- The lever of an air clamp: the rod lifts its tail, links hold its middle, and its tip presses the work. Datum: the rod pin, arm level, tip towards −x.
- Rod: a tongue 6 mm thick and 15 mm wide, 8 mm above the pin with 0.8 mm corner chamfers. Below, the rod widens again 12 mm under the pin.
- Pins: 5.97 mm, at x = 0 and x = −17. The links' inner faces are 16.1 mm apart.
- Tip: M8 thread for the user's pressure screw at x = −55.
- Forces: 804 N up at x = 0, 1,164 N down at −17, 360 N up at −55.
- Swing: 12° below level to 80° above. When open, a fixed post lies 11 mm from the line of the pins, on the underside.
- Chips and oil. 1,500 a year.

All three forces lie in one plane along a straight line, so a straight bar does the job and no forging die is needed. Drawn 5/8 in square C45 measures 15.875 mm and slides between the links as delivered. It is sawn to 70 mm, milled, reamed, tapped and blackened.

The tail is a fork with a 6.2 mm slot round the 6 mm tongue. The slot ends 11 mm from the pin; the tongue's corners swing at 10.4 mm. Chamfers of 3.5 mm keep the tail's corners within 8.7 mm of the pin, clear of the rod's shoulder at 12 mm.

The underside has a V-shaped notch between the pins, with a 3 mm root radius. Notch and slot together make the weakest section. Near x = −10, 804 N × 10 mm over about 163 mm³ gives 49 MPa. The underside passes the open post by about 3 mm.

The tip is tapped through, so the screw gets nearly 16 mm of thread.

The model, in FreeCAD:

```python
"""Arm. The origin is the rod pin, A; B is the links' pin. The nose points to -x."""

import math
import FreeCAD as App
import Part
from FreeCAD import Vector

LEAD_IN = 0.3  # chamfer at the mouths of the pin holes
PIN_D = 6
A_TO_B = 17
B_TO_TIP = 38  # to the pressure screw's thread
ARM_BAR, ARM_BAR_R = 15.875, 0.5
ARM_L, ARM_TAIL, TAIL_CHAMFER = 70, 7, 3.5
NOSE_CHAMFER = 1  # on the nose's two upright edges
FORK_W, FORK_END = 6.2, 11
NOTCH_X, NOTCH_ANGLE, NOTCH_R = 8.5, 40, 3  # relief in the arm's underside, between the pins
TIP_THREAD = 8


def prism(points, direction):
    """The closed polygon through the points, extruded."""
    return Part.Face(Part.makePolygon(points + points[:1])).extrude(direction)


def chamfered_hole(d, length, x):
    """A through hole with a lead-in at both mouths, along y and centred on the XZ plane."""
    r, end = d / 2, length / 2
    hole = Part.makeCylinder(r, length, Vector(x, -end, 0), Vector(0, 1, 0))
    return hole.multiFuse([
        Part.makeCone(r + LEAD_IN, r, LEAD_IN, Vector(x, -end, 0), Vector(0, 1, 0)),
        Part.makeCone(r + LEAD_IN, r, LEAD_IN, Vector(x, end, 0), Vector(0, -1, 0)),
    ])


NOTCH_DEPTH = NOTCH_X * math.tan(math.radians(NOTCH_ANGLE))  # to the point where the flanks meet

half, nose = ARM_BAR / 2, ARM_TAIL - ARM_L
across, up = Vector(0, ARM_BAR, 0), Vector(0, 0, ARM_BAR)

arm = Part.makeBox(ARM_L, ARM_BAR, ARM_BAR, Vector(nose, -half, -half))
arm = arm.makeFillet(ARM_BAR_R, [e for e in arm.Edges if e.BoundBox.XLength > ARM_L / 2])

notch = prism([
    Vector(-2 * NOTCH_X, -half, -half),
    Vector(0, -half, -half),
    Vector(-NOTCH_X, -half, NOTCH_DEPTH - half),
], across)
notch = notch.makeFillet(NOTCH_R, [max(notch.Edges, key=lambda e: e.CenterOfMass.z)])
arm = arm.cut(notch)

for side in (half, -half):
    arm = arm.cut(prism([
        Vector(ARM_TAIL + TAIL_CHAMFER, -half, side),
        Vector(ARM_TAIL, -half, side + TAIL_CHAMFER),
        Vector(ARM_TAIL - TAIL_CHAMFER, -half, side),
        Vector(ARM_TAIL, -half, side - TAIL_CHAMFER),
    ], across))
    arm = arm.cut(prism([
        Vector(nose + NOSE_CHAMFER, side, -half),
        Vector(nose, side + NOSE_CHAMFER, -half),
        Vector(nose - NOSE_CHAMFER, side, -half),
        Vector(nose, side - NOSE_CHAMFER, -half),
    ], up))

arm = arm.cut(Part.makeBox(FORK_END + ARM_TAIL, FORK_W, ARM_BAR, Vector(-FORK_END, -FORK_W / 2, -half)))
for x in (0, -A_TO_B):
    arm = arm.cut(chamfered_hole(PIN_D, ARM_BAR, x))
arm = arm.cut(Part.makeCylinder(TIP_THREAD / 2, ARM_BAR, Vector(-A_TO_B - B_TO_TIP, 0, -half)))

result = arm.removeSplitter()
Part.show(result)
```
